Job: the bottom bar of a fork carriage, which the fork shanks press against and their bottom hooks reach behind. Its underside is 76 mm above ground and carries the ISO 2328 class II lip, 16 mm wide with a 20 degree flank behind. End plates stand 1,130 mm apart. Behind it runs a 50 mm deep, 20 mm high solid beam, its front face 20 mm behind the bar's front and its underside at 105 mm.

Forks go on near the middle, where a sleeve keeps a fork's centre at least 80 mm from the frame's centreline. The bottom hook is 76 mm wide and needs 5 mm to spare. Its jaw tops out at 86.5 mm, or 99.5 mm with the fork lifted 13 mm. Locked forks stand 185 to 505 mm out and must stay trapped. Each presses back with 6 kN; the outer ribs' outside faces are at 273 mm. We build 2,000 a year.

This bar must let a hook through in one place and hold it everywhere else. I take 40 × 20 mm S355 flat, sawn, with the lip and a central cutout milled in one clamping. After milling it is 39 mm high and laps 10 mm on the beam, so the jig can set its edge whatever the beam's tolerance.

The cutout is 300 mm wide. A fork at 80 mm puts its hook between 42 and 118 mm, 32 mm short of the cutout's end, so the fitter need not aim closely. At 185 mm only 3 mm of the hook still overlaps the cutout. The cutout is 24 mm deep, up to 100 mm above ground, which just clears the lifted jaw and leaves 15 mm of bar.

With a fork at 505 mm the moment at the rib is 6 kN × 232 mm = 1.4 kNm. Bar and beam welded together see about 73 MPa.

The part in FreeCAD (millimetres):

```python
"""Lower rail."""

from math import radians, tan

import FreeCAD as App
import Part
from FreeCAD import Vector

SPAN = 1130  # between the end plates
RAIL_T = 20
LOWER_RAIL_H = 39
LIP_LAND, LIP_ANGLE = 16, 20  # ISO 2328 lip: its width at the edge, and the flank that widens from there
LIP_H = (RAIL_T - LIP_LAND) / tan(radians(LIP_ANGLE))
CUTOUT_W, CUTOUT_H = 300, 24


def rail_bar(height):
    """Flat bar along x, its lip upward at z = 0."""
    profile = [(0, 0), (0, -height), (RAIL_T, -height), (RAIL_T, -LIP_H), (LIP_LAND, 0), (0, 0)]
    wire = Part.makePolygon([Vector(-SPAN / 2, y, z) for y, z in profile])
    return Part.Face(wire).extrude(Vector(SPAN, 0, 0))


cutout = Part.makeBox(CUTOUT_W, RAIL_T, 2 * CUTOUT_H, Vector(-CUTOUT_W / 2, 0, -CUTOUT_H))

result = rail_bar(LOWER_RAIL_H).cut(cutout)
Part.show(result)
```
